On top of a diesel engine's gear case, a bearing housing must carry the shaft of a belt-driven 1,400 mm cooling fan, 110 mm above a flat seat 120 mm long. Measured forward from the seat's rear edge, four M16 threads lie at 30 and 90 mm, 115 mm to each side of the shaft; two 6212 bearings (110 mm outside, 22 mm wide) lie at 14 to 36 and 182 to 204 mm, and the pulley begins at 225 mm. The belt pulls down with about 2.9 kN at 275 mm, the pulley weighs 47 kg at 319 mm and the fan 38 kg at 446 mm, while the fan's thrust pushes the shaft back toward the engine; the blades have only 14 mm of tip clearance, and we build 120 a year.

All the load hangs in front of the seat, and any tilt is magnified at the blade tips. Barrel and foot are therefore one iron casting, made in sand round a core, with the sole milled and both bearing seats turned in line.

The barrel runs 90 mm beyond the foot, to bring the front bearing close to the pulley. It tapers from 148 to 140 mm outside, which is also its draft, and leaves 15 mm of iron round the front bearing.

The front seat is 109.99 mm, a light press, with a shoulder behind the bearing that takes the fan's thrust. The rear seat is 110.03 mm and 9 mm longer than its bearing, so that one can float on a wave washer as the shaft warms.

The foot is about 280 mm wide and 22 mm thick under the bolt heads. Tipping about the seat's front edge is 2.9 x 155 + 0.46 x 199 + 0.37 x 326 = 660 N m, or some 3.3 kN on each rear bolt.

CAD program (CadQuery, mm):

```python
"""Fan housing. y runs forward, with the seat's rear edge at y = 1850; z = 0 is the shaft's axis, 110 above the seat."""

import math
import cadquery as cq

GEAR_CASE_Y = (1850, 1970)
FAN_Z, FAN_SEAT_Z = 560, 450
FAN_BEARING = (60, 110, 22)
FAN_HOUSING_Y = (1858, 2060)
FAN_BEARING_Y = (FAN_HOUSING_Y[0] + 6, FAN_HOUSING_Y[1] - 6 - FAN_BEARING[2])
FAN_SEAT_D, FAN_WASHER = (FAN_BEARING[1] + 0.03, FAN_BEARING[1] - 0.01), (99, 109.6, 3)  # the rear bearing floats on a wave washer, the front one takes the thrust
FAN_WAIST_D, FAN_FOOT_T, SPOT_FACE_D = 100, 22, 34
CLEAR = {5: 5.5, 6: 6.6, 8: 9, 10: 11, 12: 13.5, 16: 17.5, 20: 22}
CAST_STOCK = 3
CAST_FILLET = 5

sole, waist = FAN_SEAT_Z - FAN_Z, FAN_WAIST_D / 2


def turned(*profile):
    """Revolves corners (radius, along) about the Y axis."""
    return cq.Workplane("XY").polyline(profile).close().revolve(360, (0, 0), (0, 1))


def fan_housing_casting():
    """Barrel and foot taper away from the parting at their back; ends, sole and bolt pads have stock."""
    y0, y1 = FAN_HOUSING_Y[0] - CAST_STOCK, FAN_HOUSING_Y[1] + CAST_STOCK

    def foot(y, less):
        bottom = sole - 2 * CAST_STOCK + less
        pads = sole + FAN_FOOT_T + 2 * CAST_STOCK - less
        edge, web, r = 140 - less, 50 - less, 8
        return (
            cq.Workplane("XZ", origin=(0, y, 0))
            .moveTo(edge, bottom)
            .lineTo(edge, pads)
            .lineTo(web + r, pads)
            .tangentArcPoint((web, pads + r), relative=False)
            .lineTo(web, -30)
            .lineTo(-web, -30)
            .lineTo(-web, pads + r)
            .tangentArcPoint((-web - r, pads), relative=False)
            .lineTo(-edge, pads)
            .lineTo(-edge, bottom)
            .close()
            .val()
        )

    def at_joint(edge):
        """Edges where the foot runs into the underside of the barrel."""
        c = edge.Center()
        return c.y > y0 + 1 and c.z < -50 and math.hypot(c.x, c.z) < 74

    barrel = turned((0, y0), (74, y0), (70, y1), (0, y1))
    base = cq.Solid.makeLoft([foot(y0, 0), foot(GEAR_CASE_Y[1], 3)], True)
    return barrel.union(cq.Workplane(obj=base)).edges().filter(at_joint).fillet(CAST_FILLET)


def fan_housing_seats():
    """Each bearing seat, from its mouth to its shoulder."""
    shoulders = (FAN_BEARING_Y[0] + FAN_BEARING[2] + FAN_WASHER[2], FAN_BEARING_Y[1])
    return [[(d / 2, y) for y in ends] for d, *ends in zip(FAN_SEAT_D, FAN_HOUSING_Y, shoulders)]


rear, front = fan_housing_seats()

machined = cq.Workplane("XY", origin=(-150, FAN_HOUSING_Y[0], sole)).box(
    300, FAN_HOUSING_Y[1] - FAN_HOUSING_Y[0], 100 - sole, centered=False
)
bore = turned(
    (0, rear[0][1]), *rear, (waist, rear[1][1]),
    (waist, front[1][1]), *front[::-1], (0, front[0][1]),
)
seat_bolts = cq.Workplane("XY", origin=(0, sum(GEAR_CASE_Y) / 2, 0))

housing = (
    fan_housing_casting()
    .intersect(machined)
    .cut(bore)
    .copyWorkplane(seat_bolts)
    .rarray(230, 60, 2, 2)
    .cboreHole(CLEAR[16], SPOT_FACE_D, -(sole + FAN_FOOT_T))
)

result = housing
```
